One of the rods that keep the robot's gripper level runs along the upper arm. Its two cast eyes exist; you design what joins them.

The pivots are 1,350 mm apart. Measured from each pivot toward the other, an eye has a round socket of 57.2 mm bore from 165 to 245 mm, and a 10 mm cross hole at 215 mm, square to the socket and parallel to the pivot. At rest the link pulls with up to 12 kN. Assume the same as a push when the arm brakes. Any stretch tilts the load, so it should stay under 0.2 mm. Moving weight counts against the payload. The hall is wet. We build 300 robots a year with one of these each.

A straight pull between two round sockets asks for a plain tube. I use drawn S355, 57 mm outside, which leaves 0.1 mm all round in the socket for adhesive. Drawn tube of this size may come 0.25 mm thicker, though, and would then not enter, so any end that is over 57.0 mm is turned down to that for the last 80 mm. It may also come 0.25 mm thinner, so the adhesive must be one that fills 0.23 mm all round. It is sawn to 1,018 mm, 1 mm short of each socket's floor, so the cross holes and not the ends set the length.

A 10 mm pin goes through each end, 49 mm in, and must hold alone if the glue ever lets go. Then 12 kN bears on 2 × 4 × 10 mm² of wall: 150 MPa. A 2 mm wall would see 300, too near yield for a load that comes and goes, so the wall is 4 mm.

The rest follows easily. The tube stretches 0.09 mm under 12 kN, and as a strut it would buckle only above about 130 kN. A solid bar would weigh nearly four times as much for nothing. One jig drills both holes so that the eyes line up, and the tube is painted, but only between the sockets: inside them paint would fill most of the gap, and the adhesive needs bare steel.

CAD program (FreeCAD, mm):

```python
"""Upper link tube, drawn along Z from one sawn end, which lies 166 mm from the nearer pivot. The cross holes run along Y, parallel to the pivots."""

import FreeCAD as App
import Part
from FreeCAD import Vector

UPPER_ARM = 1350
SOCKET_FLOOR, SOCKET_END, LINK_TUBE = 165, 245, 57

CROSS_PIN = SOCKET_END - 30

wall = 4
length, pin = UPPER_ARM - 2 * SOCKET_FLOOR - 2, CROSS_PIN - SOCKET_FLOOR - 1

tube = Part.makeCylinder(LINK_TUBE / 2, length)
bore = Part.makeCylinder(LINK_TUBE / 2 - wall, length + 2, Vector(0, 0, -1))
holes = [
    Part.makeCylinder(10 / 2, LINK_TUBE + 2, Vector(0, -LINK_TUBE / 2 - 1, z), Vector(0, 1, 0))
    for z in (pin, length - pin)
]

result = tube.cut(bore).cut(holes)
Part.show(result)
```
